In a toy's gearbox this shaft carries a crank at its front end and half of a slipping clutch at its rear end, and passes up to 90 mN·m between them. Both have blind bores of 2.92 mm, 4.1 deep in the crank and 2.6 in the clutch half, whose bottoms must end up 17.1 mm apart, since that sets the clutch's spring; between them a gear wheel with a 3.1 mm bore must slip freely. The crank and the clutch half run in bearings 13.9 mm apart, a child can push the crank sideways with 65 N at 7.9 mm in front of the front bearing, the crank's support ends 1 mm behind that bearing's middle, and 100,000 are needed a year.

Bending decides the diameter. The 65 N push needs 65 × 7.9 / 13.9 = 37 N at the rear bearing. Where the crank's support ends, 12.9 mm from there, the shaft alone carries about 475 N·mm. At 3 mm that is 180 MPa, which cold-drawn C10C takes. A 2 mm shaft would see 600 MPa and stay bent. Twisting adds only 17 MPa.

The shaft is cut from wire to 17.1 mm and formed without chips, which is the cheapest way to 100,000 plain pins. Its length is a close size: both pressed parts go on until the shaft bottoms in them, so no gauge is needed to set the spring.

Both ends are knurled to carry the torque into the plastic bores. The middle stays smooth for the wheel that slips on it. Chamfers of 0.3 mm lead the ends into the bores.

The part in CadQuery (millimetres):

```python
"""Crank shaft."""

import cadquery as cq

SHAFT_Y = (-0.5, 16.6)
SHAFT_CHAMFER = 0.3
CRANK_SHAFT_D = 3


def wire_shaft(length, d):  # drawn without its knurls
    return cq.Workplane("XY").circle(d / 2).extrude(length).edges("%CIRCLE").chamfer(SHAFT_CHAMFER)


def make_crank_shaft():
    """Knurled at both ends, for crank and clutch dog."""
    return wire_shaft(SHAFT_Y[1] - SHAFT_Y[0], CRANK_SHAFT_D)


result = make_crank_shaft()
```
